When a cat tips our toy car on its side, the car must roll back onto its wheels, and for that it needs at least 4.5 g low down under the rear axle.

Datum: the floor under the car's middle; x rearward, z up, in mm. The axle is at x 17.5. The room is a pocket in the plastic floor:
- bottom at z 5.8; the gear case closes it from above at z 10.2
- a rib in front at x 14.0, with the battery behind it
- 20.9 wide between two ribs back to x 19, then narrowing with the belly to about 8.4 at x 24.1

It must not rattle, and it must have no sharp edges, as it lies close to the battery. Indoor use, some damp. It should cost next to nothing and be impossible to fit wrongly. 200,000 a year.

The pocket is small, so density decides. This plate fills it with about 660 mm³: in steel that is 5.2 g, in zinc alloy only 4.4 g, which is too little. Brass would do, but costs more for no need.

A flat plate can be blanked from 4 mm strip in one stroke, the cheapest way at this volume. It is 9.7 mm long and 20.4 mm wide, and its rear corners are cut back to a width of 8 mm to follow the belly. Its centre of mass lies about 1 mm behind the axle.

Four millimetres of thickness leave 0.4 mm under the gear case, which shuts the plate in; a film of glue stops the rattle. All corners have a 2 mm radius, and tumbling takes off the burr, so nothing sharp faces the battery. Zinc plating keeps rust away.

The outline is symmetrical, so the plate fits either way up, and its taper stops it from going in back to front.

CAD program (OpenSCAD, mm):

```openscad
// Counterweight. Stamped, tumbled and zinc plated; it goes in either way up.

$fn = 96;

weight_l = 9.7;
weight_w = 20.4;
weight_t = 4;
weight_r = 2;
weight_tip_w = 8;
weight_slant = 38;  // its rear narrows with the belly

knee = weight_l - (weight_w - weight_tip_w) / 2 * tan(weight_slant);

// The corners of the counterweight, whose front edge lies on x = 0.
weight_corners = [
    [0, -weight_w / 2],
    [knee, -weight_w / 2],
    [weight_l, -weight_tip_w / 2],
    [weight_l, weight_tip_w / 2],
    [knee, weight_w / 2],
    [0, weight_w / 2]
];

module weight_outline() {
    offset(r = weight_r)
        offset(delta = -weight_r)
            polygon(weight_corners);
}

module weight() {
    linear_extrude(height = weight_t)
        weight_outline();
}

weight();
```
